This part carries the push and pull of a 32 mm air cylinder from its piston to the user's tool.

- Datum: the piston's seat, a flat-bottomed recess of 16 mm.
- Behind the seat, the aluminium piston has a 10 mm hole, 6 mm long overall, with a 0.3 mm edge break at the seat. Its last 1.2 mm opens as a cone to 12.4 mm. Nothing may stand out beyond it.
- The rod slides through a 16 mm bearing bore and a nitrile lip seal.
- With the piston fully back, the cylinder's front face is 120 mm from the datum. The rod must end 7 mm beyond that face.
- The tool screws into the end: M8, 13 mm deep. A 14 mm spanner holds the rod.
- Loads: 804 N push, 603 N pull, stroke 100 mm at up to 500 mm/s. Side load is carried elsewhere.
- Needed: 6,000 a year.

The length follows from the brief: 120 + 7 = 127 mm from shoulder to tip. The body is 15.92 mm, which leaves room for 20 µm of hard chrome and a running clearance in the 16 mm bore. Chrome on ground C45 gives the lip seal a hard, smooth track.

At the piston, a 10.04 mm spigot presses into the hole and its end is flared into the cone. This needs no nut and ends flush. The push goes through the shoulder, 804 N on about 96 mm² inside its edge breaks, or 8 MPa. The pull hangs on the flare, 603 N on 42 mm², or 14 MPa.

The tip has an M8 thread 13 mm deep in a hole drilled 17 mm, so the tap has room to run out. Two flats 14 mm apart and 6 mm long take the spanner. A 30 degree lead, 1.5 mm long, starts the rod into the seal. Flats with square ends would leave a step, 0.96 mm high, which the seal's lip must climb when the rod is fitted: it would catch there and be cut. So the inner end of each flat slopes up to the full diameter at 30 degrees, over a further 1.7 mm. With the piston fully back, the slopes end 0.7 mm behind the cylinder's front face; the seal begins 4.3 mm behind it, so they never run under its lip in use.

Both ends are turned on bright bar, the flats and their slopes milled, and the body ground centreless. Grinding leaves the flats' edges sharp, so they are then rounded to a radius of about 0.5 mm and polished, before the chrome goes on. This takes off less than 0.05 mm and isn't modelled.

The model, in FreeCAD:

```python
"""Rod."""

import math
import FreeCAD as App
import Part
from FreeCAD import Vector

PRESS = 0.04
EDGE = 0.3  # lead-in and edge break
STROKE = 100
LENGTH = STROKE + 33
PLATE_SEAT = 4
BORE_DEPTH = LENGTH - PLATE_SEAT
BUMPER_T = 3
BUMPER_SUNK = 2
PISTON_AT = BORE_DEPTH - (BUMPER_T - BUMPER_SUNK)
ROD_D, ROD_PLAY, ROD_OUT = 16, 0.08, 7  # the play leaves room for the chrome
ROD_FLATS, ROD_FLATS_L, ROD_LEAD = 14, 6, 1.5
ROD_THREAD = 8
ROD_THREAD_DEPTH = 13
ROD_DRILL = 6.8
ROD_DRILLED = 17
SPIGOT_D, SPIGOT_L, FLARE_D, FLARE_L = 10, 6, 12.4, 1.2
SHOULDER = BUMPER_SUNK + SPIGOT_L
ROD_L = PISTON_AT - SHOULDER + ROD_OUT


def half_section(points):
    """A half section through (diameter, height) points, to revolve."""
    corners = [Vector(d / 2, 0, z) for d, z in points]
    return Part.Face(Part.makePolygon(corners + corners[:1]))


def drilled(d, depth, mouth, way):
    """The section of a blind hole with a 140 degree point, that runs from z = mouth toward way."""
    point = d / 2 * math.tan(math.radians(20))
    return [(0, mouth), (d, mouth), (d, mouth + way * depth), (0, mouth + way * (depth + point))]


ROD_TIP_D = ROD_D - ROD_PLAY - 2 * ROD_LEAD * math.tan(math.radians(30))

origin, axis = Vector(0, 0, 0), Vector(0, 0, 1)
rod_d, spigot = ROD_D - ROD_PLAY, SPIGOT_D + PRESS
end = [(spigot, FLARE_L - SPIGOT_L), (FLARE_D, -SPIGOT_L), (0, -SPIGOT_L)]
rod = half_section([(0, ROD_L), (ROD_TIP_D, ROD_L), (rod_d, ROD_L - ROD_LEAD), (rod_d, EDGE), (rod_d - 2 * EDGE, 0), (spigot, 0), *end]).revolve(origin, axis, 360)
rod = rod.cut(half_section(drilled(ROD_DRILL, ROD_DRILLED, ROD_L, -1)).revolve(origin, axis, 360))
rod = rod.cut(Part.makeCylinder(ROD_THREAD / 2, ROD_THREAD_DEPTH, Vector(0, 0, ROD_L - ROD_THREAD_DEPTH)))
rod = rod.cut(Part.makeCone(ROD_THREAD / 2, ROD_THREAD / 2 + EDGE, EDGE, Vector(0, 0, ROD_L - EDGE)))

# 30 degree slopes lift the seal's lip off the flats; edges are rounded in polishing
flats_end = ROD_L - ROD_FLATS_L
slope_l = (ROD_D - ROD_FLATS) / 2 / math.tan(math.radians(30))
flat = half_section([(ROD_FLATS, ROD_L), (ROD_FLATS, flats_end), (ROD_D, flats_end - slope_l), (ROD_D, ROD_L)])
flat = flat.extrude(Vector(0, ROD_D, 0)).translated(Vector(0, -ROD_D / 2, 0))
rod = rod.cut(flat)
rod = rod.cut(flat.rotated(origin, axis, 180))

result = rod
Part.show(result)
```
